Locking pliers set their gap with a screw at the rear of the fixed handle. It runs in an M6 x 1 thread in a short tube and pushes with its front end on the round heel of a 3.2 mm thick link. With the jaws just shut, the tube begins 23.0 mm behind that contact and ends 29.9 mm behind it. From there the screw must advance 4.5 mm and back off 21.3 mm without losing thread engagement. It carries up to about 5,200 N of thrust while the link rocks on it. Users turn it with oily fingers or a 3 mm hexagon key, in damp surroundings. Quantity: 300,000 a year.

The travel sets the length. The tube's far end plus the advance comes to 34.4 mm, so the thread runs 34.5 mm and the head begins at 36. Backed off fully, the 1.2 mm lead cone still ends ahead of the tube, and the whole tapped length stays engaged.

The front is a plain flat, 4.6 mm across. The screw only pushes, so it can turn while the link's heel rocks on it. That contact is a line 3.2 mm long, so the screw is hardened to 44 HRC, though the hardest squeeze may still leave a shallow mark. The thread's core sees 5,200 N on 17.9 mm², about 290 MPa.

For oily fingers the head is 12.8 mm across and 4.6 mm high, with 12 shallow flutes. Its socket is 3.05 mm across flats and 3 mm deep. At this volume, head and socket are cold formed in 23MnB4 wire, the flutes are sheared in one push and the thread is rolled. Nickel plating follows hardening.

The part in OpenSCAD (millimetres):

```openscad
// Adjusting screw.

$fn = 96;

THREAD = 6;
SCREW_POINT = 4.6;
SCREW_CONE = 1.2;
UNDER_HEAD = 36;
HEAD = 12.8;
HEAD_HIGH = 4.6;
FLUTES = 12;
FLUTE = 4;
FLUTE_DEEP = 0.45;
SOCKET = 3.05;  // for an ISO 2936 key of 3 mm
SOCKET_DEEP = 3;

top = UNDER_HEAD + HEAD_HIGH;
eps = 0.01;

function arc(centre, r, from, to, steps = $fn / 4) = [
    for (i = [0 : steps])
        let (a = from + (to - from) * i / steps)
        centre + r * [cos(a), sin(a)]
];

module screw_profile(shank) {
    // corner radii
    neck = 0.3;
    rim = 0.6;
    crown = 1;

    polygon(concat(
        [[0, 0], [SCREW_POINT / 2, 0], [shank / 2, SCREW_CONE]],
        arc([shank / 2 + neck, UNDER_HEAD - neck], neck, 180, 90),
        arc([HEAD / 2 - rim, UNDER_HEAD + rim], rim, -90, 0),
        arc([HEAD / 2 - crown, top - crown], crown, 0, 90),
        [[0, top]]
    ));
}

module screw() {
    rotate_extrude()
        screw_profile(THREAD);
}

module flutes() {
    for (i = [0 : FLUTES - 1])
        rotate(i * 360 / FLUTES)
            translate([HEAD / 2 + FLUTE / 2 - FLUTE_DEEP, 0, UNDER_HEAD - eps])
                cylinder(d = FLUTE, h = HEAD_HIGH + 2 * eps);
}

module socket() {
    translate([0, 0, top - SOCKET_DEEP])
        cylinder(d = SOCKET / cos(30), h = SOCKET_DEEP + eps, $fn = 6);
}

difference() {
    screw();
    flutes();
    socket();
}
```
